Two 696 bearings (6 x 15 x 5) carry a drone's rotor, and this part keeps their inner rings apart. Call the upper face of the lower bearing zero; the upper bearing begins at 7.0. A screw at the shaft's end clamps rings and spacer together, with roughly 1 kN.

The spacer turns with the shaft at up to 4,600 rpm. It may touch only the inner rings, up to 8.4 diameter; beyond that are shields. Around it is a fixed bore of 13 up to height 6.1, then a stationary wave washer of 11.2 bore up to 7.0.

It is dropped in before the wave washer and the upper bearing. The 5.99 shaft, with an 0.3 chamfer, then comes down blind from above and must find its way through. Yearly need: 4,000.

The shaft arrives blind, so the spacer has to lie nearly central by itself. I make its middle 12.4 across: in the 13 bore it can sit only 0.3 off centre, which the shaft's chamfer picks up. The hole is 6.1, free on the shaft.

Both ends taper at 45 degrees to 8.4, so they press on the inner rings and clear the shields. The taper also passes the wave washer: at height 6.1 the spacer is 10.2 across inside a bore of 11.2.

The length is 7.0, with the ends square to the hole, because they set how true the inner rings stand. It is turned from 6061-T6. The end faces have 26 mm², so 1 kN gives 38 MPa, well within aluminium, and there is no reason to carry steel.

The part in CadQuery (millimetres):

```python
"""Bearing spacer."""

import cadquery as cq

BASE_Z = 28
SHOULDER_D = 13
BEARING_W = 5
SHAFT_D = 6
RING_SEAT_D = 8.4
SPACER_D = SHOULDER_D - 0.6  # the base's bore centres it for the shaft
SPACER_CONE = (SPACER_D - RING_SEAT_D) / 2
CAP_Z = 45
outside = SPACER_D
bore = SHAFT_D + 0.1
length = CAP_Z - BASE_Z - 2 * BEARING_W
edge = SPACER_CONE

ring = (
    cq.Workplane("XY")
    .circle(outside / 2)
    .extrude(length)
    .edges("%CIRCLE")
    .chamfer(edge)
    .faces(">Z")
    .workplane()
    .hole(bore)
)

result = ring
```
